A turning M4 × 0.7 stainless screw has to pull a finger of an artificial hand shut, and this part carries the motion from the screw to a link. The link's eye is 4.6 mm wide and 2 mm thick and is fixed on a 2.5 mm cross pin that turns in this part. The pin's ends run in rails and stop all rotation. Measured from that pin toward the motor, the screw's tip is 12.6 mm away with the finger open and 2.7 mm away when closed, a stroke of 9.9 mm. The part slides in a 9.25 mm bore round the pin, and toward the motor in a 7.2 mm bore, whose mouth is 18.0 mm from the pin with the finger open and 8.1 mm when closed. On the finger's side the wider bore ends at a lip with a 5.5 mm hole, 2.6 mm beyond the pin with the finger open; there the part must stop, as the motor's turns are counted from this stop. A light spring, 8.8 mm outside and 7.7 mm inside, pushes it toward the finger. It pulls with up to 400 N and pushes with 170 N, greased, thousands of times a month. 800 a year.

It is nut and pull rod in one, so the whole piece is phosphor bronze, which runs well on a stainless screw and a hardened pin. Every surface but the pin's hole runs round one axis, so it is turned.

The stem is 7 mm across and ends 16.8 mm from the pin, with 4.4 mm of M4 thread. With the finger open it stands 1.2 mm clear of the 7.2 mm bore, so its end is chamfered to 6.4 mm to find the way back in. With the finger open about five turns still engage. They have 22 mm² of flank, so 400 N gives 18 MPa. Beyond the thread a 5.2 mm bore leaves room for the screw's tip, and for the link's eye, which measures 5.0 mm across its corners.

Round the pin the stem grows to a 9.2 mm head with 2 mm walls. The pin then presses with 400 / (2 × 2 × 2.5) = 40 MPa; in the 7 mm stem it would be 89 MPa. The step below the head seats the spring. The head's nose, 2.6 mm beyond the pin, meets the lip and is the open stop. The pin's hole is reamed to 2.55 mm.

CAD program (build123d, mm):

```python
"""Nut rod."""

from build123d import *

PIN_D = 2.5
RUNNING = 0.05
SCREW_D = 4
ROD_D, ROD_BORE, ROD_L, ROD_NOSE, ROD_HEAD_D, ROD_SHOULDER, NUT_L = 7, 5.2, 16.8, 2.6, 9.2, -2.2, 4.4


def disc(at, d):
    return Face(Wire.make_circle(d / 2)).moved(Location((at[0], at[1], 0)))


def along_x(sketch, start, end=None):
    """A sketch in y and z, extruded from start to end, or start wide about the middle."""
    start, end = (-start / 2, start / 2) if end is None else (start, end)
    return Solid.extrude(Plane.YZ.offset(start) * sketch, (end - start, 0, 0))


def turned(*points):
    """A profile of (diameter, z), revolved about z."""
    return Solid.revolve(Face(Wire.make_polygon([(d / 2, 0, z) for d, z in points])), 360, Axis.Z)


ROD_OUTSIDE = [(ROD_D - 0.6, -ROD_L), (ROD_D, 0.3 - ROD_L), (ROD_D, ROD_SHOULDER), (ROD_HEAD_D - 0.4, ROD_SHOULDER), (ROD_HEAD_D, ROD_SHOULDER + 0.2),
               (ROD_HEAD_D, ROD_NOSE - 0.3), (ROD_HEAD_D - 0.6, ROD_NOSE)]

with BuildPart() as rod:
    add(turned((SCREW_D, -ROD_L), *ROD_OUTSIDE, (ROD_BORE, ROD_NOSE), (ROD_BORE, NUT_L - ROD_L), (SCREW_D, NUT_L - ROD_L)))
    add(along_x(disc((0, 0), PIN_D + RUNNING), 2 * ROD_D), mode=Mode.SUBTRACT)

result = rod.part
```
